To change the blade of a hand tool, the user presses a spring-loaded pin into a gear with his thumb. We need the button on top of that pin. Heights are from the floor of the round recess it moves in.

- The recess is 15.1 mm across at the floor and widens slightly upward.
- The steel pin has a 4 mm knurled stem, whose end stands 7.5 mm above the floor at rest.
- The button's underside rests at 3 mm. Touching the floor must end the 3 mm travel.
- A coil spring, 5.8 mm outside, stands round the stem and pushes up on the button with 3 N at rest and 6 N when pressed. Its lower end sits in a well in the middle of the floor, 6.6 mm across at the top and 3.3 mm deep.
- A thumb may press with 50 N.
- The button must stay on the pin without another part, and wood dust must not jam it.
- Quantity: 40,000 a year.

The button carries a thumb's push and grips a knurled stem, so it wants a tough plastic that gives a little: moulded PA6, unfilled.

Its bore is 3.92 mm for the 4 mm stem. The knurl bites in and holds against the spring's 6 N. The bore is blind at 4.5 mm, so the pin's end meets the top, which is 1.5 mm thick there.

At 14.6 mm across, the button keeps about 0.24 mm a side at the recess floor. The underside is flat, and its rim lands on the floor after 3 mm. Even if the rim alone took the 50 N, the pressure would be below 1 MPa.

A ring-shaped groove from below separates the hub from the rim. It leaves walls of about 1.5 to 2 mm in place of a solid lump that would sink on top. The spring bears on the hub. The upper edge is rounded for the thumb.

The part in FreeCAD (millimetres):

```python
"""Lock button; z = 0 is its underside, 3 mm above the recess floor at rest."""

import FreeCAD as App
import Part
from FreeCAD import Vector

PIN_STEM_D = 4

PIN_HEAD_L = 4.5

# A profile of (radius, height), revolved about Z
profile = [
    (0, PIN_HEAD_L),
    (PIN_STEM_D / 2 - 0.04, PIN_HEAD_L),
    (PIN_STEM_D / 2 - 0.04, 0),
    (3.9, 0),
    (4, 3.9),
    (5.7, 3.7),
    (5.8, 0),
    (7.3, 0),
    (7.15, 5.5),
    (0, 6),
]

points = [Vector(r, 0, z) for r, z in profile]
face = Part.Face(Part.makePolygon(points + points[:1]))
button = face.revolve(Vector(0, 0, 0), Vector(0, 0, 1), 360)

# Round the outer rim of the top
rim_z = profile[-2][1]
rim = [e for e in button.Edges if all(abs(v.Z - rim_z) < 1e-6 for v in e.Vertexes)]
result = button.makeFillet(1.2, rim)

Part.show(result)
```
